Stop the spray from a scrubbing brush on a floor robot. Each robot has two brushes, so 6,000 a year, and one design should fit both sides.

Radii are from the brush axis, heights from the floor with new bristles.
- The brush flares to radius 117 at the floor.
- The deck above it is a disc of radius 120, top at height 71, with holes for M5 at radius 111, at 40° and 120° either side of the outward direction.
- The second brush's axis is 234 mm away, inward. Its spray may cross over.
- A castor swings past in front. Stay inside radius 127.
- As the bristles wear, the deck sinks by up to 18 mm. The part must still clear the floor.

It will hit door sills and shelf feet, and it is always wet with detergent.

Sills and shelf feet would crack a rigid guard, so this is EPDM, which gives way and stands detergent. It is compression moulded, with a tool simple enough for 6,000 a year.

A flange 18 mm wide and 3 mm thick lies on top of the deck under four screws. From its edge a 3 mm wall hangs outside the deck, so water running off the plate's underside stays inside. The wall ends 23 mm over the floor: 18 for wear and 5 to spare at the end of the bristles' life.

It flares by 1.2 mm on the way down, which eases it out of the mould and leaves over 4 mm to the bristles. Its outside reaches radius 124.5, within the castor's limit of 127.

The arc covers 264° and is open toward the other brush, where a wall would only get in the way. Being symmetrical about the outward direction, it fits either side when turned round.

CAD program (FreeCAD, mm):

```python
"""Skirt."""

import FreeCAD as App
import Part
from FreeCAD import Vector

CLEARANCE = {3: 3.4, 4: 4.5, 5: 5.5, 6: 6.6, 8: 9, 10: 11}  # ISO 273 medium
DECK_Z = 68
DECK_T = 3
DECK_R = 120
BRUSH_WEAR = 18  # the actuator lowers the deck by so much as the bristles wear
DECK_TOP = DECK_Z + DECK_T
SKIRT_ARC, SKIRT_T, SKIRT_LOW, SKIRT_SCREW_R = 264, 3, BRUSH_WEAR + 5, 111
SKIRT_HOLES = [
    App.Rotation(Vector(0, 0, 1), a).multVec(Vector(SKIRT_SCREW_R, 0, DECK_TOP + SKIRT_T))
    for a in (-120, -40, 40, 120)
]


def bore(part, places, d, depth):
    """Holes in the part, from each place down z."""
    return part.cut([Part.makeCylinder(d / 2, depth, p - Vector(0, 0, depth)) for p in places])


def turned(points, arc=360):
    """A profile of (radius, z) revolved about z."""
    corners = [Vector(r, 0, z) for r, z in points]
    face = Part.Face(Part.makePolygon(corners + corners[:1]))
    return face.revolve(Vector(0, 0, 0), Vector(0, 0, 1), arc)


r, top = DECK_R + 0.3, DECK_TOP + SKIRT_T
skirt = turned([
    (r - 18, DECK_TOP),
    (r, DECK_TOP),
    (r + 1.2, SKIRT_LOW),
    (r + 1.2 + SKIRT_T, SKIRT_LOW),
    (r + SKIRT_T, top - 1.5),
    (r + 1.5, top),
    (r - 18, top),
], SKIRT_ARC)
skirt.rotate(Vector(0, 0, 0), Vector(0, 0, 1), -SKIRT_ARC / 2)
skirt = bore(skirt, SKIRT_HOLES, CLEARANCE[5], SKIRT_T)

result = skirt
Part.show(result)
```
